Every capacitor case needs a permanent earthing point on its end wall.

- The wall is flat steel, 1.52 mm thick, with oil behind it, so it can't be drilled.
- The installer fits a cable lug with a 6.4 mm hole, a washer and an M6 nut, tightened to about 3 Nm.
- The case gets about 60 µm of paint all over. The lug must still land on bare metal, clear of the paint.
- It must not corrode in an indoor switch room or work loose from the wall.
- Quantity: 600 a year.

The wall can't be pierced, so the stud is brazed to its surface. It is turned in one piece from free-cutting brass, which brazes well and doesn't rust where it is left bare.

A conical collar does two jobs. Its 15 mm base gives the braze enough area: 3 Nm of nut torque makes about 4.5 MPa of shear at the rim. Its 11 mm top, 4 mm off the wall, is the lug's landing, well above the paint and easy to mask.

The M6 length is 16 mm, enough for a thick lug, washer and nut. A 0.6 mm chamfer starts the nut.

CAD program (CadQuery, mm):

```python
"""Earth stud. M6 stud for the installer's lug and nut; the collar is brazed to the case, and its face stays bare."""

import cadquery as cq

EARTH_D = 6
EARTH_L = 16
COLLAR_D, COLLAR_TOP_D, COLLAR_H = 15, 11, 4
LEAD_IN = 0.1  # chamfer of a turned end, in diameters

collar = (
    cq.Workplane("XZ")
    .polyline([(0, 0), (COLLAR_D / 2, 0), (COLLAR_TOP_D / 2, COLLAR_H), (0, COLLAR_H)])
    .close()
    .revolve(360, (0, 0, 0), (0, 1, 0))
)

stud = (
    cq.Workplane("XY")
    .circle(EARTH_D / 2)
    .extrude(COLLAR_H + EARTH_L)
    .faces(">Z")
    .edges()
    .chamfer(LEAD_IN * EARTH_D)
)

result = collar.union(stud)
```
